Above the circuit board in a robot's wrist joint, a small bearing holder has to be carried on the joint's axis. The holder's body is 20.92 mm across, and its 27 mm flange rests on this part and is glued to it. Three M3 spacers with 5 mm hexagons stand at 31 mm radius, at 60, 180 and 300°. The bearing, already on its shaft, must set the centre before the spacers are tightened. A solenoid of 11 mm diameter rises past at 21 mm radius and 145°. Plugs need access from above at 0, 31, 100, 236, 264 and 328°, between 20 and 29 mm radius. The cap's wall is at 34.8 mm. Loads are a few newtons from twisting wires. The yearly need is 12,000, three for each arm.

With such light loads, access decides the shape. A full disc would cover every plug, so I use a hub with three arms, each 10 mm wide and running out to a spacer. The plugs lie between the arms, and the solenoid clears both hub and nearest arm by about 1.5 mm.

The hub is 28 mm across with a 21 mm hole. That gives the holder a slip fit and leaves a 3 mm wide land for the glue under its flange. The spacer holes are 3.4 mm, so the plate can shift 0.2 mm and centre itself on the bearing before it is clamped. The arms end at 34.2 mm radius, inside the cap.

The part is flat, so at 12,000 a year it is pierced and blanked from 1.5 mm 5052-H32 sheet. Inner corners have 2 mm radii.

CAD program (FreeCAD, mm):

```python
"""Small cable plate."""

import math
import FreeCAD as App
import Part
from FreeCAD import Vector

CLEAR = {3: 3.4}
SHEET = 1.5
EAR = 6.4

radius = 37.5
post_r = 31
posts = (60, 180, 300)
tube_bearing_r = 9


def polar(r, degrees, z=0):
    return Vector(r * math.cos(math.radians(degrees)), r * math.sin(math.radians(degrees)), z)


hole_r = tube_bearing_r + SHEET

# The hub's seam lies inside the arm at 180 degrees
hub = Part.makeCylinder(hole_r + 3.5, SHEET).rotated(Vector(0, 0, 0), Vector(0, 0, 1), 180)
arm = Part.makeBox(radius, 10, SHEET, Vector(0, -5, 0))
arms = [arm.rotated(Vector(0, 0, 0), Vector(0, 0, 1), a) for a in posts]

plate = hub.multiFuse(arms)
plate = plate.common(Part.makeCylinder(post_r + EAR / 2, SHEET)).removeSplitter()

# Upright edges: the arms' roots and ends
corners = [e for e in plate.Edges if e.BoundBox.ZLength > SHEET / 2]
plate = plate.makeFillet(2, corners)

holes = [Part.makeCylinder(hole_r, SHEET + 2, Vector(0, 0, -1))]
holes += [Part.makeCylinder(CLEAR[3] / 2, SHEET + 2, polar(post_r, a, -1)) for a in posts]
for hole in holes:
    plate = plate.cut(hole)

result = plate
Part.show(result)
```
